A toothed-belt pulley sits on the 20 mm end of a pinion shaft and has to be held there axially by one M6 screw in the shaft's end. The pulley's hub is 36 mm across, with a keyway 2.8 mm deep in its bore, and it stands 0.5 mm proud of the shaft; the helical pinion pushes and pulls the shaft with up to 850 N, changing sides at every reversal. Each machine has three such shafts, in dry housings, which makes 600 pieces a year.

Because the hub stands 0.5 mm proud, a disc under the screw presses on the pulley and not on the shaft. The whole stack is then clamped, and the reversing 850 N finds no play to hammer.

The disc is 32 mm across. It bears on a ring 6 mm wide around the 20 mm bore, and still on more than 3 mm outside the keyway, while staying within the 36 mm hub. A standard M6 washer would fall into the bore.

Its thickness is 4 mm, since it must bridge from the 10 mm screw head to the hub without dishing. Shear round the head is only 850 / (π x 10 x 4) = 7 MPa; the screw's own tension is the larger load. The hole is 6.6 mm. Turned from free-cutting bar, it needs only drilling, facing and parting off.

CAD program (FreeCAD, mm):

```python
"""End washer."""

import FreeCAD as App
import Part
from FreeCAD import Vector

CLEAR = {3: 3.4, 4: 4.5, 5: 5.5, 6: 6.6, 8: 9, 10: 11}  # ISO 273, medium
WASHER_D = 32
WASHER_T = 4

bore = CLEAR[6]
d = WASHER_D
length = WASHER_T

washer = Part.makeCylinder(d / 2, length)
result = washer.cut(Part.makeCylinder(bore / 2, length + 2, Vector(0, 0, -1)))
Part.show(result)
```
